Seven leads rise from a motor's winding and brake into its terminal box, through a milled hole in a curved aluminium floor. The hole's edge needs a lining.

- Hole: 13 along the motor, 34 across it, corner radius 4.5.
- The floor is part of a tube about the motor's axis. Its crown is 57.5 above the axis. The hole's lowest edge, at its two far ends, lies 7.1 below the crown.
- Above the crown, 3.5 is free under a plastic plate.
- On the side toward the shaft, a cast wall rises from the floor, 0.93 from the hole's long edge.
- Leads: three of 3.4 and four of 1.4 diameter, with crimped plugs already on. The largest plug is 18.9 x 6.3.
- The lining is fitted from above, by hand, and stays put without glue.
- Winding heat up to 150 °C, with some oil vapour.
- 6,000 a year.

Heat and oil together rule out nitrile, so this is compression moulded fluoro rubber.

The wall is 1.3 mm thick. That leaves an opening of 10.4 x 31.4, through which the 18.9 x 6.3 plug passes with its leads on.

The floor is curved, so the two ends of the hole lie lower than its middle, and one flat flange on each side cannot touch all round. I use the curve instead. A lip standing out 0.9 mm rests on the crown and stops the piece from falling in. It can't be wider on the shaft side, where the wall leaves it 0.03 mm; if the casting runs tighter, the rubber gives. The wall runs down 7.1 mm to the lowest edges, and there a bead of 0.6 mm catches under the two ends.

The bead tapers by 25° downward, so a thumb pushes it through, and its square upper side keeps it in. The lip is only 1.3 mm high, which leaves 2.2 mm under the plate above.

The part in CadQuery (millimetres):

```python
"""Lead grommet."""

import cadquery as cq

LEAD_WAY = (30, 13, 34)
WAY_R = 4.5
LEAD_FLOOR = (57.5, 7.1)
GROMMET_WALL = 1.3
GROMMET_LIP = 0.9
GROMMET_BEAD = 0.6


def way_outline(way, grow):
    _, length, width = way
    return (
        cq.Sketch()
        .rect(length + 2 * grow, width + 2 * grow)
        .vertices()
        .fillet(WAY_R + grow)
    )


way = LEAD_WAY
floor = LEAD_FLOOR

grip = floor[1]
lip = cq.Workplane("XY").placeSketch(way_outline(way, GROMMET_LIP)).extrude(GROMMET_WALL)
body = cq.Workplane("XY").placeSketch(way_outline(way, 0)).extrude(-grip)
bead = (
    cq.Workplane("XY", origin=(0, 0, -grip))
    .placeSketch(way_outline(way, GROMMET_BEAD))
    .extrude(-1.4, taper=25)
)
opening = (
    cq.Workplane("XY", origin=(0, 0, GROMMET_WALL))
    .placeSketch(way_outline(way, -GROMMET_WALL))
    .extrude(-2 * grip)
)

result = lip.union(body).union(bead).cut(opening)
```
